A worm gear motor drives a sliding hatch through pinion and rack, and needs a carrier above the lid's sheet. The origin is the output shaft's axis, with the rack toward +x. The gearbox stands on the carrier with its mounting face 33 mm above the sheet. It has M4 threads, 6 deep, at x −35 and 13, y ±15, and a 13 mm bush round its shaft, which points down. The shaft is 15 mm long, with a flat on its last 12.

Under the carrier turns a 63 mm pinion, whose hub reaches 29 mm above the sheet. A guide covers the sheet from x = 1 onward, so supports can only stand on the other side. The hatch's cover passes at x = 50. Tooth force is at most 75 N; 200 a year.

Only 4 mm remain between the pinion's hub and the gearbox face. A 3 mm plate fits there with 1 mm to spare, and the shaft's whole flat then lies below it for the pinion. An M4 × 8 screw through it finds 5 mm of the gearbox's 6 mm thread.

Strength is no issue: 75 N about 15 mm under the plate bends it with 1.1 N m, which is about 12 MPa even if the 64 mm of S235 beside the bush's hole take all of it.

Four further 4.5 mm holes take 30 mm standoffs, at x −5 and −50, y ±42. At x −5 a 7 mm hexagon clears the guide, and at y 42 it clears the pinion by more than 6 mm. The outline follows from these holes: 78 × 100 mm, from x −58 to 20, far from the passing cover. A 14 mm hole lets the bush through. It is one flat laser blank, tumbled and zinc plated.

The part in OpenSCAD (millimetres):

```openscad
// Drive plate.

$fn = 96;

SIDES = [-1, 1];
CLEAR_4 = 4.5;  // clearance holes
PLATE = 3;
STANDOFFS = [for (x = [-5, -50], s = SIDES) [x, s * 42]];
WORM_HOLES = [for (x = [-35, 13], s = SIDES) [x, s * 15]];
eps = 0.1;

// Holes through the plate at the given places.
module holes(places, d) {
    for (at = places)
        translate([at[0], at[1], -eps])
            cylinder(d = d, h = PLATE + 2 * eps);
}

module rectangle_rounded(width, height, r) {
    offset(r = r)
        square([width - 2 * r, height - 2 * r], center = true);
}

module plate() {
    difference() {
        linear_extrude(PLATE)
            difference() {
                translate([-19, 0])
                    rectangle_rounded(78, 100, 5);
                circle(7);
            }
        holes(concat(WORM_HOLES, STANDOFFS), CLEAR_4);
    }
}

plate();
```
